The front and top of a robot's head need a cover that frames a glossy visor. Taking the crossing of the neck's two axes as datum, the head is 156 mm wide and rises 180 mm; the rear shell meets this cover in the datum's upright plane, and an 8 mm web centred on that plane offers two screw holes 22 mm either side and 142 mm up, driven from behind. The visor, 2.5 mm thick, is bonded in; seen from the front it is about 140 mm wide and reaches from 31 mm below to 129 mm above the datum. Below, the neck ends in a ball of 50 mm radius about the datum, over which the head tips from 25° back to 15° forward; under the ball the neck widens, to 52 mm radius 30 mm below the datum and 57 mm radius 64 mm below it. It carries only itself and the visor and must stand knocks indoors; 20 a year.

At 20 a year a mould for this double-curved shell would never pay, so it is printed in PA12 and painted. The wall is 2.5 mm, the same as the visor's, so both skins run on flush.

Two posts of 9 mm reach back to the web, with 2.3 mm pilot holes for thread-forming screws. No screw shows from the front. The rear edge stops 0.6 mm short of the datum plane, which makes an even seam.

The two posts alone would not hold the cover against a knock from the side. Each would stand free for 80 mm; in PA12 of 1.7 GPa they would resist a sideways tilt with about 22 N m per radian, so a push of 3 N on the cheek, 100 mm below them, would swing the lower edge 2 mm, onto the neck. The rear shell cannot steady it, as it hangs on three such posts itself. So a cross wall 3 mm thick, 0.5 mm ahead of the web and from 137 mm above the datum upward, joins both posts to the roof and to both sides. The posts then no longer bend; even if the 2.9 mm screws slip by 0.25 mm to the edge of their 3.4 mm holes, the lower edge moves 0.25 x 150 / 22 = 1.7 mm, less than the 2 mm to the neck. How far the skin itself gives under a knock is still to be tried on the first print.

A rim, 3 mm wide and 0.8 mm high, runs round the visor and frames it. The head curves away there, so a plain cut would end in a feather edge. I cut the edge back to a land of about 1 mm, and let it overlap the visor's by 4 mm for the bond.

The neck opening clears the ball by 2 mm and is widened for the forward nod.

The part in CadQuery (millimetres):

```python
"""Crown."""

import math
import cadquery as cq

NECK = cq.Vector(0, 8, 1420)  # where the neck's two axes cross
WALL = 2.5
SEAM = 0.6
BEAD = dict(width=3, height=0.8)
POST_D = 9  # screw posts inside the covers
POST_PILOT, POST_GRIP = 2.3, 9  # hole for a thread-forming screw 2.9
HEAD_ROWS = [(1384, -9, 9, -68, -50, 2), (1389, -24, 24, -77, -26, 2.1), (1397, -38, 38, -83, 10, 2.2), (1408, -49, 49, -87, 46, 2.3),
             (1421, -57, 57, -90, 66, 2.4), (1436, -64, 64, -93, 78, 2.4), (1452, -71, 71, -95, 86, 2.4), (1481, -76, 76, -96, 93, 2.4),
             (1511, -78, 78, -95, 96, 2.4), (1541, -76, 76, -91, 93, 2.4), (1557, -72, 72, -85, 88, 2.4), (1571, -65, 65, -76, 80, 2.3),
             (1586, -51, 51, -58, 63, 2.2), (1596, -30, 30, -33, 39, 2.1), (1600, -8, 8, -7, 13, 2)]
NECK_BALL_R = 50
VISOR_EDGE = [(0, 1389), (22, 1391, 30), (50, 1417, 60), (66, 1465, 150), (70, 1533, 22), (44, 1548, 60), (0, 1549)]
NECK_NOD = (-25, 15)
HEAD_OPENING = [(-52, 1370), (-50, 1392, 10), (0, 1406, 60), (75, 1436), (110, 1436), (110, 1370)]
VISOR_LAND = [(-75, 1388), (-66.5, 1394, 6), (-64.5, 1401, 15), (-55, 1414, 30), (-50, 1427, 20), (-55, 1451, 40), (-52, 1468, 40), (-51.5, 1504, 60), (-46, 1525, 12), (-55.5, 1536)]
VISOR_LAP = 4  # the crown's land lies so much ahead of the visor's; between them the two are bonded
HEAD_WEB = dict(y=(-4, 4), posts=[(-22, 142), (22, 142)])  # from the neck's centre
CROSS_WALL = dict(y=(-7.5, -4.5), low=137)  # from the neck's centre; it joins the front posts to the roof and both sides, just ahead of the web
FAR = 200


def polar(radius, angle):
    return radius * math.cos(math.radians(angle)), radius * math.sin(math.radians(angle))


def symmetric(half):
    """An outline from its half at +x."""
    return [*half, *((-p[0], *p[1:]) for p in reversed(half) if p[0])]


def outline(corners):
    """A sketch through corners (u, v) or (u, v, radius)."""
    sketch = cq.Sketch().polygon([c[:2] for c in [*corners, corners[0]]])
    for u, v, radius in (c for c in corners if len(c) > 2):
        sketch = sketch.reset().vertices(cq.selectors.NearestToPointSelector((u, v, 0))).fillet(radius)
    return sketch.reset()


def across(corners):
    """Extrudes an outline in y, z over the whole width."""
    return cq.Workplane("YZ", origin=(-FAR, 0, 0)).placeSketch(outline(corners)).extrude(2 * FAR)


def oval(level, u0, u1, v0, v1, fullness, widest):
    """A closed superellipse, raised to level."""
    points = []
    for k in range(20):
        c, s = polar(1, 81 + 18 * k)
        reach = (abs(c) ** fullness + abs(s) ** fullness) ** (-1 / fullness)
        v = widest + reach * s * (v1 - widest if s > 0 else widest - v0)
        points.append(cq.Vector((u0 + u1 + reach * c * (u1 - u0)) / 2, v, level))
    return cq.Wire.assembleEdges([cq.Edge.makeSpline(points, periodic=True, parameters=list(range(21)))])


def evenly(rows):
    """Rows at even steps, on curves that pass through the given ones and never overshoot them."""
    steps = [math.hypot(b[0] - a[0], max(abs(v - u) for u, v in zip(a[1:5], b[1:5]))) for a, b in zip(rows, rows[1:])]
    rates = [[(v - u) / h for u, v in zip(a, b)] for a, b, h in zip(rows, rows[1:], steps)]
    slopes = [rates[0], *([2 * p * q / (p + q) if p * q > 0 else 0 for p, q in zip(a, b)] for a, b in zip(rates, rates[1:])), rates[-1]]
    out, count = [], round(1.7 * len(rows))
    for i in range(count):
        s, k = i * sum(steps) / (count - 1), 0
        while k < len(steps) - 1 and s > steps[k]:
            s, k = s - steps[k], k + 1
        t, h = s / steps[k], steps[k]
        weights = ((1 + 2 * t) * (1 - t) ** 2, t * t * (3 - 2 * t), t * (1 - t) ** 2 * h, t * t * (t - 1) * h)
        out.append([sum(w * v for w, v in zip(weights, column)) for column in zip(rows[k], rows[k + 1], slopes[k], slopes[k + 1])])
    return out


def head_body(inset=0):
    """A loft through the head's rows. With inset it is the room inside, which stops short of the ends; a negative inset runs past them."""
    rows = evenly([(*r, (r[3] + r[4]) / 2) for r in HEAD_ROWS])
    if inset:
        inner = []
        for k, row in enumerate(rows):
            a, b = rows[max(k - 1, 0)], rows[min(k + 1, len(rows) - 1)]
            sides = [row[i] + inset * math.hypot(1, (b[i] - a[i]) / (b[0] - a[0])) * (1 if i % 2 else -1) for i in range(1, 5)]
            if inset < 0 or rows[0][0] + inset <= row[0] <= rows[-1][0] - inset:
                inner.append([row[0] - 0.3 * (k == 0) + 0.3 * (k == len(rows) - 1), *sides, *row[5:]])
        rows = inner
    return cq.Workplane(obj=cq.Solid.makeLoft([oval(*row) for row in rows]))


def largest(part):
    return part.newObject([max(part.solids().vals(), key=lambda solid: solid.BoundingBox().DiagonalLength)])


def neck_opening(part):
    """Cuts the room for the neck out of a part."""
    part = part.cut(cq.Workplane(origin=NECK.toTuple()).sphere(NECK_BALL_R + 2), clean=False)
    cone = (
        cq.Workplane("XZ", origin=NECK.toTuple())
        .polyline([(0, 0), (NECK_BALL_R + 1.5, 0), (NECK_BALL_R + 7, -55), (0, -55)])
        .close()
        .revolve(360, (0, 0), (0, 1))
    )
    for nod in (0, NECK_NOD[1]):
        part = part.cut(cone.rotate(NECK, NECK + cq.Vector(1, 0, 0), -nod), clean=False)
    return part.cut(across(HEAD_OPENING), clean=False)


def head_shell():
    """The head's shell with its front screw posts."""
    spots = cq.Workplane("XZ", origin=(0, NECK.y + HEAD_WEB["y"][0], NECK.z)).pushPoints(HEAD_WEB["posts"])
    posts = spots.circle(POST_D / 2).extrude(FAR)
    pilots = spots.circle(POST_PILOT / 2).extrude(POST_GRIP)
    low, high = CROSS_WALL["y"]
    cross_wall = cq.Workplane(origin=(0, NECK.y + low, NECK.z + CROSS_WALL["low"])).box(2 * FAR, high - low, FAR, centered=(True, False, False))
    room = head_body(WALL).cut(posts).cut(cross_wall)
    return neck_opening(head_body().cut(room).cut(pilots))


def visor_land():
    """What lies ahead of the crown's land."""
    edge = [(y - VISOR_LAP, *rest) for y, *rest in VISOR_LAND]
    run_out = [(edge[-1][0] - 30, edge[-1][1] + 5), (edge[0][0] - 30, edge[0][1])]
    return across(edge + run_out)


visor = cq.Workplane("XZ", origin=(0, -20, 0)).placeSketch(outline(symmetric(VISOR_EDGE))).extrude(FAR - 20)

# the raised edge round the visor
rim = (
    visor.faces(">Y")
    .wires()
    .toPending()
    .offset2D(BEAD["width"], "intersection")
    .extrude(FAR - 20, combine=False)
    .intersect(head_body(-BEAD["height"]), clean=False)
    .cut(head_body(WALL / 2), clean=False)
)
rim = neck_opening(rim)

# the front half of the shell, which shows a seam
front = cq.Workplane("XZ", origin=(0, NECK.y - SEAM, NECK.z)).rect(2 * FAR, 2 * FAR).extrude(2 * FAR)
crown = (
    largest(head_shell().intersect(front, clean=False))
    .union(rim, clean=False)
    .cut(visor, clean=False)
    .cut(visor_land(), clean=False)
)

result = largest(crown)
```
